- Fixed half of a lean-steered skateboard truck. It carries the kingpin and the socket for the hanger's pivot.
- Datum: centre of the mounting sole; y toward mid-board, z away from the deck.
- Mounting: four 10-32 screws at 41.3 (x) × 63.5 mm (y), with nuts 9.5 mm across flats.
- Pivot axis: through point P (0, −5.5, 46), rising at 50° toward +y.
- Kingpin: through P, square to the pivot axis, leaning toward −y. Shank 9.53 mm; splines 9.9 mm over the crests for 10 mm under the head; hexagon head 14.3 mm across flats. The head's underside is 40 mm before P.
- A cup washer, 26.6 mm across, seats square to the kingpin 18.2 mm before P.
- Pivot cup: 15.3 mm across, 10 mm deep plus a 118° point; mouth 40 mm from P, toward the sole.
- Loads: 1,000 N of rider; 35 Nm about the pivot axis.
- Outdoors, visible. 40,000 a year.

Two slanted axes must be held in a fixed relation on one flat sole. I cast the plate in aluminium A356 by gravity die, have it T6 treated, then drill every hole in one jig and polish it. Machining this shape from solid would cut most of the block away.

The flange is 56 × 79 × 4.8 mm, with flat lands for the nuts. A 23 mm wide tower rises from it to the cup washer's seat. It holds 21.8 mm of the kingpin's length, and a cross gusset braces it against sideways load.

The kingpin hole is 9.6 mm, so the 9.9 mm splines cut their own grip. The head sits in a 15.1 mm wide pocket. Its corners span 16.5 mm, so it cannot turn. The pocket opens through the sole and the tower's mid-board side, so the kingpin slides in along its own axis. A separate hollow, 21 mm deep from the sole, thins the thick root of the tower.

The pivot socket is a 15 mm drilled hole that keeps its drill point, so the cup presses in with 0.3 mm of interference. The flange has 3° of draft.

The part in CadQuery (millimetres):

```python
"""Baseplate."""

from math import radians, tan
import cadquery as cq

HOLES_X = 41.3
HOLES_Y = 63.5
HOLE_D = 5.2
PLATE_W, PLATE_L, PLATE_R, FLANGE_T = 56, 79, 5, 4.8
PIVOT_ANGLE = 50
SEAT_Y = -5.5
SEAT_Z = 46
SEAT = cq.Plane(cq.Location((0, SEAT_Y, SEAT_Z), (1, 0, 0), PIVOT_ANGLE))
DRAFT = 3
SEAT_T = 6
SOCKET_D = 15
SOCKET_MOUTH = -40
SOCKET_DEPTH = 10
DRILL_POINT = 118
BARREL_H = 14
CUP_T = 1.21
KINGPIN_HOLE = 9.6
BOSS_D, BOSS_FACE, HEAD_SEAT, POCKET_W = 23, -(SEAT_T / 2 + BARREL_H + CUP_T), -40, 15.1
TOWER_SIDE = [(-9, 0), (37.5, 0), (29.5, 50), (7, 50)]  # (y, z)
HOUSING_SIDE = [(-43, 0), (0, 0), (0, 24), (-39, 24), (-50, 5.5)]  # (y, z)
HOUSING_W, HOUSING_DRAFT, CROWN_R, BLEND_R = 28, 6, 24, 1.5
PLINTH_W, PLINTH_L, PLINTH_H, GUSSET_Y, GUSSET_H = 33, 32, 7.5, 8, 26


def mount_holes():
    return [(x * HOLES_X / 2, y * HOLES_Y / 2) for x in (-1, 1) for y in (-1, 1)]


def flared(width, length, angle):
    """Corners of a face that hangs from the x axis and widens downward."""
    foot = width / 2 + length * tan(radians(angle))
    return [(width / 2, 0), (-width / 2, 0), (-foot, -length), (foot, -length)]


def rounded(width, length, radius):
    """A rectangle with rounded corners."""
    return cq.Sketch().rect(width, length).vertices().fillet(radius)


def side_profile(points):
    """A side view, given as (y, z) points, extruded across the plate's width."""
    return cq.Workplane("YZ", origin=(-PLATE_W / 2, 0, 0)).polyline(points).close().extrude(PLATE_W)


def kingpin_tower():
    right, left, *feet = flared(BOSS_D, 45, 4)
    return (
        cq.Workplane(SEAT)
        .workplane(offset=BOSS_FACE)
        .moveTo(*left)
        .lineTo(*feet[0])
        .lineTo(*feet[1])
        .lineTo(*right)
        .tangentArcPoint(left, relative=False)
        .close()
        .extrude(-55)
        .intersect(side_profile(TOWER_SIDE))
        .edges()
        .filter(lambda e: e.BoundingBox().zmax > FLANGE_T and not 0 < e.positionAt(0.5).y < 30)
        .fillet(BLEND_R)
    )


def pivot_housing():
    """A crowned block that leans along the pivot axis and overhangs the flange."""
    top, chin = (cq.Vector(0, *p) for p in HOUSING_SIDE[3:])
    crown = (
        cq.Workplane(cq.Plane(chin, (1, 0, 0), top - chin))
        .workplane(offset=-60)
        .center(0, CROWN_R - 0.1)
        .circle(CROWN_R)
        .extrude(120)
    )
    above_mouth = (
        cq.Workplane(SEAT)
        .center(0, SOCKET_MOUTH)
        .box(150, 150, 150, centered=(True, False, True))
    )
    return (
        cq.Workplane("XY", origin=(0, -PLATE_L / 2, 0))
        .rect(HOUSING_W, 60)
        .extrude(26, taper=HOUSING_DRAFT)
        .intersect(side_profile(HOUSING_SIDE))
        .intersect(crown)
        .cut(above_mouth)
        .edges()
        .filter(lambda e: e.BoundingBox().zmax > 15)
        .fillet(2)
    )


def blend_on(body, feature):
    """Join a feature to the body and fillet the new edges where they meet above the flange."""
    old_edges = body.edges().vals() + feature.edges().vals()
    joined = body.union(feature)
    seam = cq.Compound.makeCompound(joined.edges().vals()).cut(*old_edges)
    edges = [e for e in seam.Edges() if e.positionAt(0.5).z > FLANGE_T - 0.01]
    return joined.newObject(edges).fillet(BLEND_R)


def baseplate_body():
    """The baseplate's outside: flange, gussets, kingpin tower, plinth and pivot housing."""
    plinth = (
        cq.Workplane("XY", origin=(0, GUSSET_Y - PLINTH_L / 2, FLANGE_T))
        .placeSketch(rounded(PLINTH_W, PLINTH_L, 4))
        .extrude(PLINTH_H - FLANGE_T, taper=20)
        .faces(">Z")
        .edges()
        .fillet(BLEND_R)
    )
    flange = (
        cq.Workplane("XY")
        .placeSketch(rounded(PLATE_W, PLATE_L, PLATE_R))
        .extrude(FLANGE_T, taper=DRAFT)
        .faces(">Z")
        .edges()
        .fillet(1)
    )
    gussets = (
        cq.Workplane("XY")
        .placeSketch(
            rounded(PLATE_W - 9, 6, 1.2).moved(cq.Location((0, GUSSET_Y, FLANGE_T))),
            rounded(BOSS_D - 1, 3, 1.2).moved(cq.Location((0, GUSSET_Y, GUSSET_H))),
        )
        .loft()
    )
    body = flange.union(gussets)
    for feature in (kingpin_tower(), plinth, pivot_housing()):
        body = blend_on(body, feature)
    return body


def baseplate_hollows():
    """The open pocket that keys the kingpin's head, and the hollow under the tower."""
    corner = POCKET_W / 2 * tan(radians(30))
    right, *others = flared(POCKET_W, 35, DRAFT)
    behind_wall = (
        cq.Workplane(cq.Plane((0, 18.5, 0), (1, 0, 0), (0, 1, -tan(radians(2 * DRAFT)))))
        .rect(150, 150)
        .extrude(100)
    )
    pocket = (
        cq.Workplane(SEAT)
        .workplane(offset=HEAD_SEAT)
        .center(0, corner)
        .polyline([right, (0, corner), *others])
        .close()
        .extrude(-35)
        .intersect(behind_wall)
    )
    core = (
        cq.Workplane("XY")
        .placeSketch(
            rounded(19, 19, 3).moved(cq.Location((0, 4.5, 0))),
            rounded(14, 10, 3).moved(cq.Location((0, 7.5, 21))),
        )
        .loft()
        .faces(">Z")
        .edges()
        .fillet(BLEND_R)
    )
    return pocket.union(core)


def socket_outline(d=SOCKET_D):
    """Half section of the drilled pivot socket, below its mouth."""
    point = SOCKET_D / 2 / tan(radians(DRILL_POINT / 2))
    return [(0, 0), (0, -SOCKET_DEPTH - point), (d / 2, -SOCKET_DEPTH), (d / 2, 0)]


bolt_holes = cq.Workplane("XY").pushPoints(mount_holes()).circle(HOLE_D / 2).extrude(FLANGE_T)
kingpin_hole = cq.Workplane(SEAT).circle(KINGPIN_HOLE / 2).extrude(HEAD_SEAT)
socket = (
    cq.Workplane(SEAT)
    .center(0, SOCKET_MOUTH)
    .polyline(socket_outline())
    .close()
    .revolve(360, (0, 0, 0), (0, 1, 0))
)

result = (
    baseplate_body()
    .cut(baseplate_hollows())
    .cut(bolt_holes)
    .cut(kingpin_hole)
    .cut(socket)
)
```
